Under the beam of a saw frame, a ring steadies the foot of the lift cylinder. Design the level base that carries this ring and also meets the frame's lower stop.

All positions are from the axis of the fixed column, 80 mm in diameter, which passes through the part without touching.

- The ring stands on top, on the axis: 138 mm outside, 109.55 mm inside, 45 mm high.
- The frame's side plate is 107 mm to the right.
- An upright web, 10 mm thick, stands on the part at the back. Its rear face is 75 mm behind the axis. A notch in its foot, 62 mm wide and centred on the axis, clears the ring.
- From below, the head of an M12 stop bolt, 18 mm across flats, meets the part 56 mm to the left. It may carry the whole 400 kg frame, 3.9 kN.
- With the frame down, the vise's fixed jaw stands beside the part, 88 mm to the left.

Chips and coolant fall here. 400 a year.

The ring does the precise work of centring the cylinder, so its base can be a plain laser-cut plate: S235, 177 x 145 x 10 mm, welded into the frame and painted with it.

- **84 mm hole:** 2 mm of air all round the column, as room for some shift in welding.
- **Left edge at 70 mm:** between hole and edge there is a strip 28 mm wide, and the 18 mm bolt head lands in its middle. The ring's wall begins 55 mm from the axis, so it stands over the bolt's centre and backs the plate where the 3.9 kN arrives. The jaw is still 18 mm away.
- **Right edge at 107 mm, rear edge at 75 mm:** the plate butts against the side plate and lies under the web's full thickness. It is held along two sides.
- **Front edge at 70 mm:** it just takes in the ring, whose radius is 69 mm.

CAD program (FreeCAD, mm):

```python
"""Sleeve plate."""

import FreeCAD as App
import Part
from FreeCAD import Vector

MAIN_X = 288
COLUMN_D = 80
CAP_D = 140
PLATE = 10
BEAM_HALF = 395

COLUMN_WAY = COLUMN_D + 4

plate = Part.makeBox(
    BEAM_HALF - MAIN_X + CAP_D / 2,
    CAP_D + 5,
    PLATE,
    Vector(-CAP_D / 2, -CAP_D / 2, -PLATE),
)
hole = Part.makeCylinder(COLUMN_WAY / 2, PLATE, Vector(0, 0, -PLATE))

result = plate.cut(hole)
Part.show(result)
```
